In a circuit breaker's contact carrier, copper fingers with 2,000 A at 50 Hz pass through an opening framed by steel plates and bars, and this cross member closes the frame's front side. It links two inner plates, whose inner faces stand 37.5 mm from the middle, to two outer ones at 56.5 mm that hold the pivots; all are 3 mm thick, and it has to set their spacing. A fault drives the inner plates backwards with 1.6 kN each, of which this member is to pass on half, 800 N a side, while other bars take the rest; 1,500 are needed a year.

A closed ring of magnetic steel round 2,000 A would carry a strong alternating flux and heat up. This member breaks the ring magnetically, so it is austenitic 304, which still welds to the steel plates.

It stands upright, 6 mm thick and 17 mm high between the inner plates. The height steps down to 16 mm at 37.5 mm from the middle and to 15 mm at 56.5 mm. Each plate slides on from the end and is welded against its 1 mm shoulder, so the bar sets the spacing. The steps are on the lower edge and the top stays straight. It is 119 mm long.

The plates' middles are 19 mm apart. With 800 N a side, a share still to be tested, the stress is 800 × 19 / (16 × 6² / 6) = 158 MPa, below the roughly 210 MPa at which 304 yields. Laser cutting gives the whole outline from 6 mm sheet.

The part in FreeCAD (millimetres):

```python
"""Brace. Leads the fault force from the inner plates to the outer ones.

Drawn lying flat: its height runs along Y, with the straight top edge at y = 0, and x counts from the middle.
"""

import FreeCAD as App
import Part
from FreeCAD import Vector

PLATE_T = 3
ARM_X = 56.5
CAGE_X = 37.5
SHOULDER = 1
BRACE_T = 6
BRACE_H = 17
CARRIER_W = 2 * (ARM_X + PLATE_T)
width = BRACE_H
thickness = BRACE_T
shoulders = (CAGE_X, ARM_X)

boxes = []
for steps, x in enumerate((*shoulders, CARRIER_W / 2)):
    height = width - steps * SHOULDER
    boxes.append(Part.makeBox(2 * x, height, thickness, Vector(-x, -height, -thickness / 2)))

result = boxes[0].multiFuse(boxes[1:]).removeSplitter()
Part.show(result)
```
